- Centre of a small hand truck wheel. Six in a truck, 300,000 a year.
- Two 608 ball bearings (8 x 22 x 7 mm) sit in it, their outer faces 22 mm apart. An 8 mm spacer, 12 mm across, stands between their inner rings. They must stay put without clips.
- A soft polyurethane tyre, 92 mm outside and 22 mm wide, is formed directly on this part and must never creep round or peel off. Thick lumps of it cool slowly and sink.
- Steel plates stand 1 mm clear of the wheel on both sides.
- Load: 350 N on one wheel, plus side drag in turns and blows from stair edges.
- Rain, grit, winter cold.

Grip on the tyre shapes the outside. The rim is 56 mm across, and from it a tongue 4.4 mm thick runs out to 78 mm. The tyre wraps both sides of the tongue and flows through six 3 mm holes in it, so it is locked against turning and peeling. The tongue also leaves only 7 mm of polyurethane under the tread, where a plain rim would leave 18 mm.

The bearing seats are 21.7 mm for a 22 mm ring. PP gives enough to be pressed on and keeps hold without clips. Each seat is 7 mm deep with a lead-in, and ends at a shoulder that touches only the outer ring. The shoulders are 8 mm apart, to match the spacer.

Between hub and rim are a 3 mm web and six ribs on each face, which take side drag without thick sections.

Both faces are alike, so the mould parts in the middle and the wheel fits either way round. The gate is on the tongue, where the tyre hides it.

The model, in CadQuery:

```python
"""Wheel core."""

import cadquery as cq

WALL = 2.5
DRAFT = 1
WHEEL_W = 22
TYRE_IN = 28
TONGUE_R = 39
BEARING_D = 22
BEARING_W = 7
BEARING_GRIP = 0.3

half, seat = WHEEL_W / 2, (BEARING_D - BEARING_GRIP) / 2
# A lead-in, the least draft and a shoulder: the seat is tight over its whole depth
bore = [(seat + 0.35, half), (seat + 0.07, half - 0.6), (seat, half - BEARING_W), (seat - 1.2, half - BEARING_W)]
rounded = [TONGUE_R - 0.1, TYRE_IN - 3, seat + 3]  # radii of the edges to fillet

core = (
    cq.Workplane("XZ")
    .polyline([(seat - 1.3, 0), (TONGUE_R, 0), (TONGUE_R - 0.1, 2.2), (TYRE_IN, 2.2), (TYRE_IN - 0.2, half - 0.5), (TYRE_IN - WALL, half - 0.5),
               (TYRE_IN - 3, 1.5), (seat + 3, 1.5), (seat + 2.7, half), *bore])
    .close()
    .revolve(360, (0, 0, 0), (0, 1, 0))
    .edges()
    .filter(lambda e: e.geomType() == "CIRCLE" and any(abs(e.radius() - r) < 0.01 for r in rounded))
    .fillet(1)
)

spoke_in, spoke_out = seat + 2, TYRE_IN - 1.5
spokes = (
    cq.Workplane("XY")
    .polarArray((spoke_in + spoke_out) / 2, 0, 360, 6)
    .rect(spoke_out - spoke_in, 2.2)
    .extrude(half - 2, taper=DRAFT)
)

# the tyre keys through these
holes = (
    cq.Workplane("XY")
    .polarArray((TYRE_IN + TONGUE_R) / 2, 30, 360, 6)
    .circle(1.5)
    .extrude(half, both=True)
)

result = core.union(spokes).mirror("XY", union=True).cut(holes)
```
